- Holds one gearmotor down on the circuit board of a small robot car and keeps fluff and fingers out of its gears.
- Datum: board top, under the shaft axis, midway between two 2.4 mm board holes at y ±9.6. x runs outward to the wheel, z up. The board is 1.6 mm thick and closes the gearbox from below.
- Motor: 12 wide, 10 high, flat on the board. Rectangular gearbox from x 4.5 to 13.5; behind it a can with rounded sides, to x −9.5. A 4 mm bush stands 0.7 proud at z 5, round a 3 mm shaft.
- The wheel's hollow hub turns round it from x 11 outward, 10.6 in radius about the shaft; the hub's sleeve ends at x 15.9.
- Loads: 30 N upward on the wheel at x 18.7; 40 N inward along the shaft.
- Indoors; 20,000 a year.

Twenty thousand a year justify a mould, and ABS is stiff and cheap. Everything is drawn for a straight pull from the foot.

Side walls of about 1.3 mm and a 1.5 mm roof make the cover 15 mm wide and 11.6 high. Its top corners stay within 9.7 mm of the shaft, inside the turning hub.

Two ears, 3.5 mm thick, sit over the board's holes. M2 nuts press into hexagon pockets against three tapered ribs each, so they stay put while the screws come from below. Thin gussets brace the ears, as the wheel's 30 N lifts the roof.

The foot seats on the board. Four ribs under the roof reach 0.1 mm below the motor's top and crush, taking up its tolerance.

Inside, two saddles fit round the can. The outer one is also a shoulder behind the gearbox's upper corners: about 7 mm² takes the 40 N at 6 MPa. The end wall has a notch for the bush, open downward so the cover drops straight on.

The part in CadQuery (millimetres):

```python
"""Motor cover."""

from math import cos, radians, tan
import cadquery as cq

DRAFT, RIB_DRAFT, SHUT_DRAFT = 1, 0.6, 3.5
MOTOR_W = 12
MOTOR_H = 10
GEARBOX_L = 9
MOTOR_X = 47  # the gearbox's front face; this, COVER_X and COVER_FROM are measured from the car's middle, the finished part's x from COVER_X
BUSH_D = 4
M2_CLEAR = 2.4
COVER_X, COVER_FROM, COVER_W, COVER_H, COVER_WALL = 33.5, 29.9, 15, 11.6, 1.2
EAR_SPAN, EAR_D, EAR_H, NUT_FLOOR, GUSSET_T, GUSSET_H = 19.2, 7.1, 3.5, 2.4, 0.8, 3.6
NUT_AF, NUT_POCKET, NUT_LEAD_IN, NUT_RIB_D, NUT_CRUSH = 4, 4.2, 0.3, 1, 0.1  # three tapered ribs in each pocket keep the nut
MOTOR_PLAY, MOTOR_CRUSH, ROOF_RIB_W, ROOF_RIB_L, ROOF_RIB_SPAN = 0.1, 0.1, 0.6, 1.5, 4.4


def slope(degrees):
    return tan(radians(degrees))


COVER_INNER, COVER_FACE = COVER_FROM - COVER_X, MOTOR_X - COVER_X + MOTOR_PLAY
COVER_OUTER, COVER_SHOULDER = COVER_FACE + COVER_WALL, COVER_FACE - GEARBOX_L - 2 * MOTOR_PLAY


def cover_section(z):
    """The end walls lean more, as the mould shuts off on them"""
    length = COVER_OUTER - COVER_INNER + 2 * (MOTOR_H - 2 - z) * slope(SHUT_DRAFT)
    width = COVER_W - 2 * z * slope(RIB_DRAFT)
    return cq.Sketch().rect(length, width).vertices().fillet(0.7).moved(cq.Location((0, 0, z)))


def cover_body():
    gusset = (
        cq.Workplane("YZ")
        .polyline([
            (-EAR_SPAN / 2 + 0.2, EAR_H),
            (EAR_SPAN / 2 - 0.2, EAR_H),
            (COVER_W / 2 - 0.5, EAR_H + GUSSET_H),
            (0.5 - COVER_W / 2, EAR_H + GUSSET_H),
        ])
        .close()
        .extrude(GUSSET_T / 2, both=True)
    )
    body = (
        cq.Workplane("XY")
        .placeSketch(cover_section(0), cover_section(COVER_H))
        .loft()
        .faces(">Z").edges().fillet(0.5)
        .translate(((COVER_INNER + COVER_OUTER) / 2, 0, 0))
    )
    ears = cq.Workplane("XY").slot2D(EAR_SPAN + EAR_D, EAR_D, 90).extrude(EAR_H, taper=DRAFT)
    gusset_x = (EAR_D - GUSSET_T - 0.2) / 2
    return (
        body.union(ears)
        .union(gusset.translate((-gusset_x, 0, 0)))
        .union(gusset.translate((gusset_x, 0, 0)))
    )


def arch(x, width, draft, length):
    """Round above the motor's axis, with drafted sides below it"""
    foot = width / 2 + MOTOR_H / 2 * slope(draft)
    return (
        cq.Workplane("YZ", origin=(x, 0, 0))
        .moveTo(-foot, 0)
        .lineTo(-width / 2, MOTOR_H / 2)
        .threePointArc((0, MOTOR_H / 2 + width / 2), (width / 2, MOTOR_H / 2))
        .lineTo(foot, 0)
        .close()
        .extrude(length)
    )


def motor_room():
    """Two saddles hold the N20 can; the second is the gearbox's shoulder"""
    width, roof = MOTOR_W + 2 * MOTOR_PLAY, MOTOR_H + MOTOR_PLAY
    spread = 2 * roof * slope(RIB_DRAFT)
    rib = (
        cq.Workplane("YZ")
        .polyline([(-ROOF_RIB_W / 2, roof), (0, MOTOR_H - MOTOR_CRUSH), (ROOF_RIB_W / 2, roof)])
        .close()
        .extrude(ROOF_RIB_L / 2, both=True)
    )
    gearbox = (
        cq.Workplane("XY", origin=((COVER_SHOULDER + COVER_FACE) / 2, 0, 0))
        .rect(COVER_FACE - COVER_SHOULDER - MOTOR_PLAY + spread, width + spread)
        .extrude(roof, taper=RIB_DRAFT)
    )
    can = (
        cq.Workplane("XY", origin=((COVER_INNER + COVER_SHOULDER) / 2, 0, 0))
        .rect(COVER_SHOULDER - COVER_INNER - 2 * COVER_WALL - 0.2 + spread, width + spread)
        .extrude(roof, taper=RIB_DRAFT)
    )
    saddles = arch(COVER_INNER - 1, width, RIB_DRAFT, COVER_SHOULDER - COVER_INNER + 2).intersect(
        cq.Workplane("XY").box(50, 50, 2 * roof)
    )
    notch = arch(COVER_FACE - 1, BUSH_D + 0.4, SHUT_DRAFT, 3)  # notch for the output bush
    room = gearbox.union(can).union(saddles).union(notch)
    for x in (0, COVER_FACE - MOTOR_PLAY - ROOF_RIB_L / 2):  # on the can between the screws, and on the gearbox's front plate
        for y in (-ROOF_RIB_SPAN / 2, ROOF_RIB_SPAN / 2):
            room = room.cut(rib.translate((x, y, 0)))
    return room


def nut_pockets():
    """For ISO 4032 M2 nuts, which are pressed in before the cover is fitted. The cover's wall is the lead-in on its side."""
    straight = EAR_H - NUT_FLOOR - NUT_LEAD_IN
    flats_to_corners = 1 / cos(radians(30))
    wall_side = cq.Workplane("XY").box(10, 10, 10, centered=(True, False, False)).translate(
        (0, (COVER_W - EAR_SPAN) / 2 - 0.02, 0)
    )
    cone = cq.Solid.makeCone(NUT_RIB_D / 2, NUT_RIB_D / 2 - 0.15, straight)
    ribs = (
        cq.Workplane("XY", origin=(0, 0, NUT_FLOOR))
        .polarArray((NUT_AF + NUT_RIB_D) / 2 - NUT_CRUSH, 30, 360, 3)
        .eachpoint(lambda loc: cone.moved(loc), True)
    )
    pocket = (
        cq.Workplane("XY", origin=(0, 0, NUT_FLOOR))
        .polygon(6, (NUT_POCKET - 0.04) * flats_to_corners)
        .workplane(offset=straight)
        .polygon(6, NUT_POCKET * flats_to_corners)
        .workplane(offset=NUT_LEAD_IN)
        .polygon(6, (NUT_POCKET + 2 * NUT_LEAD_IN) * flats_to_corners)
        .loft(ruled=True)
        .intersect(wall_side)
        .cut(ribs)
    )
    return pocket.translate((0, EAR_SPAN / 2, 0)).mirror("XZ", union=True)


screws = cq.Workplane("XY").rarray(1, EAR_SPAN, 1, 2).circle(M2_CLEAR / 2).extrude(NUT_FLOOR)
cover = cover_body().cut(motor_room()).cut(nut_pockets()).cut(screws)

result = cover
```
